Please design the bracket that holds a small air cylinder upright in front of a screwdriver's head plate. The cylinder pushes the screwdriver down, once per screw, several times a minute.

Take the cylinder's axis and its seat as datum. The plate's face is 20.5 behind the axis. The cylinder points down; below its seat it has an M16 x 1.5 nose, 17 long, and its nut is 5 high. The plate is drilled for two M4 screws at 8 left and right of the axis, with a 4 mm pin hole between them, all 6 below the seat. The screws come from behind and enter 6.5.

At 6 bar the cylinder pushes back upward with 121 N. The plate ends 19 to the left of the axis; the screwdriver passes 26 to the right.

Thirty are needed a year, for a dry hall.

The nose sets the thickness: 17 long, less 5 for the nut, leaves 12. The bracket is a plain block milled from 6061 bar, 30 wide, 35.5 deep and 12 thick, which stays inside both side limits.

A 16.2 mm hole takes the nose. It leaves 6.9 mm of wall on either side and in front.

The push of 121 N acts 20.5 mm from the plate, a moment of 2.5 N m. At the plate that is 2,480 / (30 x 12² / 6) = 3.4 MPa. The screws sit 6 mm from the edge about which the block would tip, so each pulls about 210 N, little for an M4.

Their threads are 8 deep. The pin hole between them is also 8 deep, reamed to 3.98 mm to keep its pin, and ends 3 mm short of the nose's hole. The pin fixes the height and side position of the axis, but not its lean: in 4.5 mm holes the screws let the block turn by 0.25 mm in 8, or 1.8°. So the block's top is set square to the plate's side edge before they are tightened.

The model, in FreeCAD:

```python
"""Cylinder bracket. The cylinder's axis stands at x = -44, y = 28.5, its seat lies at z = 231, and the plate is toward +y."""

import FreeCAD as App
import Part
from FreeCAD import Vector

UP = Vector(0, 0, 1)
BACK = Vector(0, 1, 0)
SIDES = (-1, 1)
PITCH = {3: 0.5, 4: 0.7, 5: 0.8, 6: 1, 8: 1.25, 12: 1.75}
CORE = {3: 2.5, 4: 3.3, 5: 4.2, 6: 5, 8: 6.8, 12: 10.2}
DOWEL_TIGHT = 0.02  # the hole that keeps a dowel is reamed under size; its mate is H7
DATUM_H = 1.5
BLOCK_H = 16
PLATE_Y = 49
SADDLE_T = 12
BIT_RAIL_Y = PLATE_Y + DATUM_H
SADDLE_Y = BIT_RAIL_Y - BLOCK_H
PUSH_X = -44
PUSH_Y = SADDLE_Y - SADDLE_T / 2
CYLINDER_Z = 231
BRACKET_T = 12
BRACKET_W = 30


def about(size, middle=0):
    return middle - size / 2, middle + size / 2


def block(xs, ys, zs):
    """A block between two values of x, y and z."""
    size = [max(v) - min(v) for v in (xs, ys, zs)]
    return Part.makeBox(*size, Vector(min(xs), min(ys), min(zs)))


def bored(d, depth, spots, way=UP):
    """Flat-bottomed or through holes."""
    return [Part.makeCylinder(d / 2, depth, p, way * -1) for p in spots]


def drilled(d, depth, spots, way=UP):
    """Blind holes that end in the drill's point."""
    points = [Part.makeCone(d / 2, 0, 0.3 * d, p - way * depth, way * -1) for p in spots]
    return [hole.fuse(point) for hole, point in zip(bored(d, depth, spots, way), points)]


def tapped(size, depth, spots, way=UP):
    """Blind threads, drilled three pitches deeper."""
    cores = drilled(CORE[size], depth + 3 * PITCH[size], spots, way)
    return cores + bored(size, depth, spots, way)


BRACKET_SCREWS = [Vector(PUSH_X + s * 8, PLATE_Y, CYLINDER_Z - BRACKET_T / 2) for s in SIDES]
BRACKET_DOWELS = [Vector(PUSH_X, PLATE_Y, CYLINDER_Z - BRACKET_T / 2)]

bracket = block(about(BRACKET_W, PUSH_X), (PUSH_Y - BRACKET_W / 2, PLATE_Y), (CYLINDER_Z - BRACKET_T, CYLINDER_Z))
holes = bored(16.2, BRACKET_T, [Vector(PUSH_X, PUSH_Y, CYLINDER_Z)])
holes += tapped(4, 8, BRACKET_SCREWS, BACK)
holes += drilled(4 - DOWEL_TIGHT, 8, BRACKET_DOWELS, BACK)
for hole in holes:
    bracket = bracket.cut(hole)

result = bracket.removeSplitter()
Part.show(result)
```
